In a servo's crowded gearbox, the second reduction wheel has to turn round a fixed tower. Heights are from the top of the gear below it.

- Tower on the wheel's axis: Ø8.4 mm up to 1.9, then a Ø4.2 post up to 3.55.
- Driving pinion: 14 teeth, module 0.3, 20°, shift +0.5, 9.3 mm away, toothed from 0 to 1.95 with a 0.3 chamfer on top.
- On that same axis, a Ø6.64 pinion stands from 2.0 upward.
- Driven pinion, to be fixed in this wheel: 14 teeth, module 0.3, shift +0.5, turned down to Ø4.6 from 3.6 to 5.8.
- Another gear passes at 6.2; radius up to 8 is free. End float 0.15.
- 0.22 N·m at stall, 1,650 rpm, greased.
- 5,000 a year.

The teeth must sit low, where the driving pinion is, while the driven pinion starts above the post. The wheel becomes a stepped hat.

Its brim has 48 teeth (2 × 9.3 / 0.3 − 14), is 14.7 mm over the tips and 1.2 thick, and ends 0.4 under the Ø6.64 pinion. Above that level the crown narrows to Ø10.5, which passes the pinion with 0.7 mm to spare. Inside, bores of 9 and 4.8 keep 0.3 from tower and post, and the first stops 0.4 above the tower.

The Ø6.8 hub holds the driven pinion over 2.2 mm in a broached, toothed hole, so 0.22 N·m goes through flanks and not friction. About 1.1 mm of steel surrounds the joint. 16MnCr5 is turned, broached and hobbed while soft, then carburised against wear.

The part in build123d (millimetres):

```python
"""The wheel, a stepped hat that clears the fixed tower. The brim's underside is z = 0, 0.4 above the top of the gear below"""

from collections import namedtuple
from math import acos, cos, pi, radians, sin, tan
from build123d import *

Gear = namedtuple("Gear", "module teeth shift backlash")
WHEEL_B = Gear(0.3, 48, -0.5, 0.02)
PINION_B = Gear(0.3, 14, 0.5, 0.015)
PRESSURE_ANGLE = 20


def tip_d(gear):
    return gear.module * (gear.teeth + 2 + 2 * gear.shift)


def root_d(gear):
    return tip_d(gear) - 4.5 * gear.module


def half_pitch(pinion):
    """The turn that puts a gap toward the wheel which the pinion drives."""
    return 180 / pinion.teeth


STUB_PRESS = 0.03
STUB_A_D = 4.6
SOCKET_A_D = 4
B_FACE = 1.2
STUB_B_L = 2.2
HAT_D, HAT_H, HAT_BORE, HAT_BORE_H, HUB_D, HUB_BORE, HUB_BORE_H = 10.5, 2.8, 9, 1.9, 6.8, 4.8, 3.2
UP = (Align.CENTER, Align.CENTER, Align.MIN)


def level(z):
    return Plane.XY.offset(z)


def polar(r, angle):
    return r * cos(angle), r * sin(angle)


def teeth(gear, thinner=0):
    """Involute teeth as a hob leaves them, with one tooth on +X."""
    alpha, pitch = radians(PRESSURE_ANGLE), 2 * pi / gear.teeth
    base, tip, root = gear.module * gear.teeth / 2 * cos(alpha), tip_d(gear) / 2, root_d(gear) / 2
    foot = root + gear.module / 4

    def half(r):
        roll = acos(min(base / r, 1))
        return (pi / 2 + 2 * gear.shift * tan(alpha) - (gear.backlash + thinner) / gear.module) / gear.teeth + tan(alpha) - alpha - tan(roll) + roll

    with BuildSketch(mode=Mode.PRIVATE) as outline:
        with BuildLine():
            for k in range(gear.teeth):
                at = k * pitch
                for side in (-1, 1):
                    ThreePointArc(*[polar(r, at + side * half(r)) for r in (foot, (max(foot, base) + tip) / 2, tip)])
                ThreePointArc(*[polar(tip, at + side * half(tip)) for side in (-1, 0, 1)])
                ThreePointArc(polar(foot, at + half(foot)), polar(root, at + pitch / 2), polar(foot, at + pitch - half(foot)))
        make_face()
    return outline.sketch


def socket(pinion, stub_d, bore):
    """The toothed hole in a wheel that the pinion's turned-down teeth are pressed into."""
    with BuildSketch(mode=Mode.PRIVATE) as hole:
        add(teeth(pinion, STUB_PRESS / 2), rotation=half_pitch(pinion))
        Circle(bore / 2)
        Circle((stub_d - STUB_PRESS) / 2, mode=Mode.INTERSECT)
    return hole.sketch


with BuildPart() as wheel:
    extrude(teeth(WHEEL_B), amount=B_FACE)
    Cylinder(HAT_D / 2, HAT_H, align=UP)
    Cylinder(HUB_D / 2, HUB_BORE_H + STUB_B_L, align=UP)
    Cylinder(HAT_BORE / 2, HAT_BORE_H, align=UP, mode=Mode.SUBTRACT)
    Cylinder(HUB_BORE / 2, HUB_BORE_H, align=UP, mode=Mode.SUBTRACT)
    extrude(level(HUB_BORE_H) * socket(PINION_B, STUB_A_D, SOCKET_A_D), amount=STUB_B_L, mode=Mode.SUBTRACT)

result = wheel.part
```
